The left wing of a 1.9 kg drone, for cruise at 60 km/h, starts at a root rib at x 104 (x outboard from the middle plane, y aft, z up), with a section there from y 166 to 351, 24 mm thick, and may reach x 675. It takes 35 N of lift into an 8 mm spar at y 209, z 59 that ends at x 440, with a 4 mm rod at y 287, z 56 ending at x 174, and surrounds a motor nacelle at x 197, up to 41 mm wide and ending at y 248. An aileron turns on the line from (215.5, 295, 58) to (567, 282, 55), on 2.5 mm pins 40, 180 and 325 mm along it, with a 24 x 8 x 21 mm servo at its inner end; cables from y 225.5 at the root must be laid from below before a cover closes the wing, and 3,000 are built yearly. The root rib wraps the foam to x 112, and on top to x 136 round a latch whose hook enters at y 244; it also holds the cables' 17 x 8 mm plug, at z 59.

Bead foam is light and forgiving, but a solid wing of this size holds nearly 1 L. So it is moulded hollow, with skins 3.35 mm thick and bays open downwards, which also lets cables, rod and servo go in from below.

Foam ribs 4 mm thick part the outer bays. The one at the spar's tip is 8 mm thick, because bending passes from carbon to foam there. A 6 mm wide bead joins the upper skin to the spar from the nacelle outwards. Solid blocks remain for the hinge pins, whose holes are drilled across the mould's draw.

The wing is 1,200 mm tip to tip with its twin. Its section is 13% thick at the root, with a nearly flat underside, and thins to 15 mm at x 565, where bending is small. The trailing edge is at least 3 mm thick so that the beads fill it. A saddle fairs the nacelle's blunt end.

The part in CadQuery (millimetres):

```python
"""Wing left."""

import math
import cadquery as cq

wing_wall = 3.35
edge_t = 3  # the thinnest trailing edge that bead foam fills
camber = 0.14
wing_rows = [(104, 166, 351, 60, 50, 24), (217, 170, 341, 60, 50, 22), (400, 182, 326, 59, 50, 18), (565, 196, 312, 58, 50, 15),
             (576, 199, 311, 59, 52, 13), (586, 208, 313, 61, 55, 10), (594, 230, 315, 64, 60, 7), (598, 262, 316, 66, 64, 5), (600, 290, 314, 66, 66, 4)]
joint_x = wing_rows[0][0]
web_t = 1.4
wing_rib_x = 112
wing_diamond = (136, 7, 25)
spar_y = 209
spar_z = 59
spar_d = 8
spar_xs = (44, 440)
rod_y, rod_z, rod_d, rod_xs = spar_y + 78, 56, 4, (84, 174)
plug_y = 225.5
flange_t = 1.3
collar_ys = (spar_y + 5, plug_y + 10.8)
collar_h = 14
latch_y = 244
latch_w = 12.6
latch_under = 68.2
saddle_rows = [(166, 24, 55, 65), (178, 26, 54, 73), (200, 26, 52, 78), (248, 24, 52, 75), (298, 23, 50, 69), (336, 17, 50, 51.5)]  # y, half width, z, z
hinge_gap = 1.7
aileron_root, aileron_tip = cq.Vector(215.5, 295, 58), cq.Vector(567, 282, 55)
aileron_hinges = (40, 180, 325)
servo_size, servo_end = (18, 24, 8), 4  # a 24 x 8 x 21 wing servo: along its shaft without the spline, long, thick
arm_xs = (0.5, 9)
arm_hub = 9
hinge_d = 2.5
hinge_l = 12
wing_bays, bay_lead, bay_lap, servo_lead_x = [(118.5, 171), (223, 253), (257, 323), (327, 393), (397, 436), (444, 538), (542, 561)], 11, 3, 7  # between ribs
bed_xs = (wing_bays[1][0], spar_xs[1])
bead_w = 6
nacelle_x = 197
nacelle_rows = [(76, 16.8, 47, 78), (105, 19, 43, 83), (140, 20.5, 43, 85), (180, 20, 45, 85), (220, 18.5, 46, 82), (250, 17, 46, 77)]
nacelle_ys = (78.5, 248)
aileron_l, aileron_way = (aileron_tip - aileron_root).Length, (aileron_tip - aileron_root).normalized()
aileron_frame = cq.Plane(aileron_root, aileron_way, aileron_way.cross(cq.Vector(0, 0, 1).cross(aileron_way)))


def brick(xs, ys, zs):
    return cq.Workplane("XY", origin=(xs[0], ys[0], zs[0])).box(xs[1] - xs[0], ys[1] - ys[0], zs[1] - zs[0], centered=False)


def prism(plane, points, start, end):
    return cq.Workplane(plane).workplane(offset=start).polyline(points).close().extrude(end - start)


def row_at(rows, s):
    """The row at s, on curves that pass through the given rows and never overshoot them."""
    rates = [[(v - u) / (b[0] - a[0]) for u, v in zip(a, b)] for a, b in zip(rows, rows[1:])]
    slopes = [rates[0], *([2 * p * q / (p + q) if p * q > 0 else 0 for p, q in zip(a, b)] for a, b in zip(rates, rates[1:])), rates[-1]]
    k = max(0, min(len(rows) - 2, sum(r[0] <= s for r in rows) - 1))
    h = rows[k + 1][0] - rows[k][0]
    t = (s - rows[k][0]) / h
    return [(1 + 2 * t) * (1 - t) ** 2 * a + t * (1 - t) ** 2 * h * p + t * t * (3 - 2 * t) * b + t * t * (t - 1) * h * q
            for a, b, p, q in zip(rows[k], rows[k + 1], slopes[k], slopes[k + 1])]


def lofted(section, rows, count=18):
    """A smooth solid through sections at even steps along the rows."""
    run = [0]
    for a, b in zip(rows, rows[1:]):
        run.append(run[-1] + math.hypot(b[0] - a[0], max(abs(v - u) for u, v in zip(a[1:], b[1:])) / 2))
    rows = [(s, *row) for s, row in zip(run, rows)]
    return cq.Workplane(obj=cq.Solid.makeLoft([section(*row_at(rows, run[-1] * k / (count - 1))[1:]) for k in range(count)]))


def foil_point(u, face, x, lead, trail, z_lead, z_trail, thick, wall=0):
    """On the upper (1) or lower (-1) face of a NACA four-digit section with a blunt tail, at the share u of its chord; wall sets it in."""
    edge = edge_t + 0.05 * max(0, x - wing_rows[4][0])  # keeps its thickness where the tip curls up
    half = 5 * (thick - 0.3 * edge) * (0.2969 * u ** 0.5 - 0.126 * u - 0.3516 * u ** 2 + 0.2843 * u ** 3 - 0.1036 * u ** 4) + edge / 2 * u
    middle = z_lead + (z_trail - z_lead) * u + camber * thick * u * (1 - u) * (5.4 - 3.4 * u)
    return cq.Vector(x, lead + (trail - lead) * u + wall * (1 - u) ** 8, middle + face * (half - wall * math.tanh(6 * u ** 0.5)))


def foil(*row, end=1, wall=0):
    points = [foil_point(end * (k / 10) ** 2, math.copysign(1, k), *row, wall=wall) for k in range(-10, 11)]
    return cq.Wire.assembleEdges([cq.Edge.makeSpline(points, parameters=list(range(21))), cq.Edge.makeLine(points[-1], points[0])])


def closed_below(line, z):
    """A smooth line through points, closed by straight sides down to z."""
    rim = [line[-1], cq.Vector(line[-1].x, line[-1].y, z), cq.Vector(line[0].x, line[0].y, z), line[0]]
    return cq.Wire.assembleEdges([cq.Edge.makeSpline(line, parameters=list(range(len(line)))), *(cq.Edge.makeLine(a, b) for a, b in zip(rim, rim[1:]))])


def egg(y, half, low, high):
    return cq.Wire.assembleEdges([
        cq.Edge.makeBezier([cq.Vector(x, y, z) for x, z in ((0, a), (s * half * 4 / 3, a), (s * half * 4 / 3, b), (0, b))])
        for s, a, b in ((1, high, low), (-1, low, high))])


def rib_plan(band_x, diamond, grow=0):
    """A root rib seen from above: a band round the wing, and on top half a diamond round the latch."""
    tip_x, tip_half, foot_half = diamond
    band, tip, back = band_x + grow, tip_x + grow, joint_x - 1
    half = [(back, foot_half + grow), (band, foot_half + grow), (tip, tip_half + grow)]
    points = [(x, latch_y + y) for x, y in half] + [(x, latch_y - y) for x, y in half[::-1]]
    top = prism("XY", points, 64, 90).edges("|Z and >X").fillet(7)
    return brick((back, band), (140, 380), (30, 90)).union(top)


def plug_collar(grow=0, down=0):
    """Where the root rib's web is thickened for the cables' plug; `grow` adds clearance"""
    return brick((joint_x, joint_x + web_t + flange_t + grow), (collar_ys[0] - grow, collar_ys[1] + grow),
                 (spar_z - collar_h / 2 - grow - down, spar_z + collar_h / 2 + grow))


def root_body(start, walls, end=1):
    """The wing's root section drawn outboard, set in by a wall that changes to give draft."""
    return cq.Workplane(obj=cq.Solid.makeLoft([foil(x, *wing_rows[0][1:], wall=wall, end=end) for x, wall in zip((start, wing_diamond[0] + 2), walls)]))


def hook_room(low):
    return brick((joint_x - 1, wing_rib_x - 0.5), (latch_y - latch_w / 2 - 0.4, latch_y + latch_w / 2 + 0.4), (low, 80))


def surface_bay(length):
    """The room that a control surface swings in, in its hinge's frame."""
    hub = arm_hub / 2 + 0.7
    return prism(aileron_frame, [(0, -hub), (arm_xs[1] + 0.6, -hub), (arm_xs[1] + 0.6, -hinge_gap), (length, -hinge_gap), (length, 70), (0, 70)], -16, 16)


def hinge_hole(x):
    """A drilled hole for a hinge's shank, forward into the fixed part, with its point beyond that depth."""
    start = -1.5
    points = [(x, start + 2), (x + hinge_d / 2, start + 2), (x + hinge_d / 2, start - hinge_l), (x, start - hinge_l - 0.3 * hinge_d)]
    return cq.Workplane(aileron_frame).polyline(points).close().revolve(360, (x, 0, 0), (x, 1, 0))


def servo_room(down=0):
    deep, long, thick = servo_size
    x0, x1, y0, y1 = -deep - 0.1, 0.1, servo_end - long - 0.1, servo_end + 0.1
    return prism(aileron_frame, [(x0, y0), (x1, y0), (x1, y1), (x0, y1)], -thick / 2 - down, thick / 2)


def bay_edges(x, lap=0):
    """Front and rear edge of the wing's hollow at x."""
    hinge_y = aileron_root.y + (x - aileron_root.x) * aileron_way.y / aileron_way.x
    return (x, row_at(wing_rows, x)[1] + bay_lead - lap), (x, (hinge_y - 8.5 if x > aileron_root.x else hinge_y + 14) + lap)


def under_wing(face, wall=wing_wall):
    """All below the inside of the wing's upper (1) or lower (-1) skin."""
    return lofted(lambda *row: closed_below([foil_point(0.03 + 0.085 * k, face, *row) - cq.Vector(0, 0, face * wall) for k in range(11)], 30), wing_rows[:4])


def wing_hollows():
    """Bays between ribs, open from below"""
    plans = [[*bay_edges(a), *bay_edges(b)[::-1]] for a, b in wing_bays] + [[(nacelle_x + s * 22, y) for s, y in ((-1, 252), (1, 252), (1, 271.5), (-1, 271.5))]]
    inside = under_wing(1)
    pad = brick((joint_x, wing_diamond[0] + 3), (latch_y - wing_diamond[2], latch_y + wing_diamond[2]), (55, 80)).cut(under_wing(1, wing_wall + 1.7))  # under the rib's diamond
    bead = brick(bed_xs, (spar_y - bead_w / 2, spar_y + bead_w / 2), (spar_z, 80))  # joins the upper skin to the spar from rib to rib
    blocks = [brick((at.x - 4.5, at.x + 4.5), (at.y - hinge_l - 5, at.y), (30, 90)) for at in (aileron_root + aileron_way * x for x in aileron_hinges)]  # for the hinges' shanks
    bays = []
    for plan in plans:
        bay = prism("XY", plan, 35, 80).intersect(inside)
        for solid in (pad, bead, *blocks):
            bay = bay.cut(solid)
        bays.append(bay)
    return bays


def skin_rebate():
    """Where the lower skin is let in"""
    lap, step = bay_lap, aileron_root.x + 2
    root, tip = wing_bays[0][0] - lap, wing_bays[-1][1] + lap
    plan = [*[bay_edges(x, lap)[0] for x in (root, 220, 330, 440, 505, tip)], bay_edges(tip, lap)[1], bay_edges(step, lap)[1], (step, bay_edges(nacelle_x, lap)[1][1]), bay_edges(root, lap)[1]]
    return prism("XY", plan, 35, 80).intersect(under_wing(-1))


def groove(xs, y, z, d):
    """A round-topped groove along x, open from below."""
    return (
        cq.Workplane("YZ", origin=(xs[0], y, z))
        .moveTo(-d / 2, 40 - z)
        .lineTo(-d / 2, 0)
        .threePointArc((0, d / 2), (d / 2, 0))
        .lineTo(d / 2, 40 - z)
        .close()
        .extrude(xs[1] - xs[0])
    )


def wing_grooves():
    """Open from below: for spar, rod, plug, cables, the aileron's servo"""
    sleeves = (joint_x, wing_rib_x + 0.1)
    return [
        groove((joint_x, spar_xs[1] + 0.5), spar_y, spar_z, spar_d + 0.1),
        groove((joint_x, rod_xs[1] + 0.5), rod_y, rod_z, rod_d + 0.1),
        groove(sleeves, spar_y, spar_z, spar_d + 2.7),
        groove(sleeves, rod_y, rod_z, rod_d + 2.7),
        plug_collar(0.1, 12),
        brick((joint_x, 124), (plug_y - 8.8, plug_y + 8.8), (40, spar_z + 4.3)),
        brick((joint_x, 119), (spar_y, plug_y), (40, spar_z)),
        brick((123, nacelle_x), (plug_y - 5, plug_y + 5), (40, spar_z + 3.5)),
        brick((nacelle_x + servo_lead_x - 2.5, nacelle_x + servo_lead_x + 2.5), (240, 285), (40, spar_z + 2)),
        servo_room(14),
    ]


def wing_blank():
    """The skin with the saddle behind the nacelle, less the nacelle's notch and the aileron's room."""
    flank = [(row_at(nacelle_rows, y)[1], y) for y in (160, 180, 200, 220, nacelle_ys[1])]
    notch = [(nacelle_x + s * x, y) for s in (1, -1) for x, y in flank[::s]]
    return (
        lofted(foil, wing_rows, 60)
        .union(lofted(egg, saddle_rows).translate((nacelle_x, 0, 0)))
        .cut(prism("XY", notch, 30, 90))
        .cut(surface_bay(aileron_l))
    )


def make_wing_left():
    wing = wing_blank().cut(rib_plan(wing_rib_x, wing_diamond, 0.1).cut(root_body(joint_x + web_t, (1.8, 1.8), 0.84)))
    for room in (hook_room(latch_under - 3), skin_rebate(), *wing_hollows(), *wing_grooves()):
        wing = wing.cut(room)
    for x in aileron_hinges:
        wing = wing.cut(hinge_hole(x))
    return wing


result = make_wing_left()
```
